The side rail of an overhead cable runway; two a rack, 4,000 a year. Take mid-length as zero.

Five rungs are welded to the inner face at 0, ±240 and ±480 mm; each covers 25 mm of length. The building's runway is spliced on at both ends. Its rails are 38 mm high, and the splice plates need at least 100 mm clear of the last rung. The rail hangs on one stand-off, by two M8 bolts at -115 and -93 mm, mid-height.

Cord hooks, cable posts and an earth wire are fixed with M6 bolts at mid-height. Their positions at present are -400, -360, -200, -160 and 280 mm, but installers will want to move them.

Until it is spliced, 15 kg may hang at an end, and one rail may have to take it all. Cables are dragged over the top edge.

Cables dragged over the rail call for round edges, and the splice sets the height, so I take round-edged flat bar of S235, 38 x 10 mm. It welds to the rungs without preparation.

The length is 1,220 mm, which leaves 117 mm beyond each end rung for the splice. The worst load acts 703 mm from the nearer stand-off bolt: 147 N x 0.703 m = 103 N m. Through the 9 mm hole that gives about 45 MPa, and the tip sinks about 2 mm.

For the movable fittings, 8 mm holes run along the middle at 40 mm pitch. That pitch meets all five present positions and leaves M6 bolts some play. I omit the holes behind rungs, where no nut could go on, and the one that would run into the stand-off's pair; 25 remain.

The bar is sawn and drilled in a jig, then coated after welding, with bare seats for the earth lug, hooks, stand-off and splices.

The part in CadQuery (millimetres):

```python
"""Runway rail."""

import cadquery as cq

M8_HOLE = 9
RAIL_L = 1220
RAIL_H = 38
RAIL_W = 10
RAIL_X = 89
RAIL_R = 2.5
RAIL_HOLE, RAIL_PITCH, RAIL_HOLES = 8, 40, 31
RUNG_X = [RAIL_X + 6 * RAIL_PITCH * n for n in range(-2, 3)]
STAND_X = -15
STRAP_W = 40
RAIL_BOLT_X = (-11, 11)
RAIL_HOLE_X = [x for n in range(RAIL_HOLES) if (x := (n - RAIL_HOLES // 2) * RAIL_PITCH) + RAIL_X not in RUNG_X and abs(x + RAIL_X - STAND_X) > STRAP_W / 2]
RAIL_STAND_X = [STAND_X + x - RAIL_X for x in RAIL_BOLT_X]


def make_runway_rail():
    return (
        cq.Workplane("XY")
        .box(RAIL_L, RAIL_W, RAIL_H)
        .edges("|X")
        .fillet(RAIL_R)
        .faces("<Y")
        .workplane(origin=(0, 0, 0))
        .pushPoints([(x, 0) for x in RAIL_HOLE_X])
        .hole(RAIL_HOLE)
        .pushPoints([(x, 0) for x in RAIL_STAND_X])
        .hole(M8_HOLE)
    )


result = make_runway_rail()
```
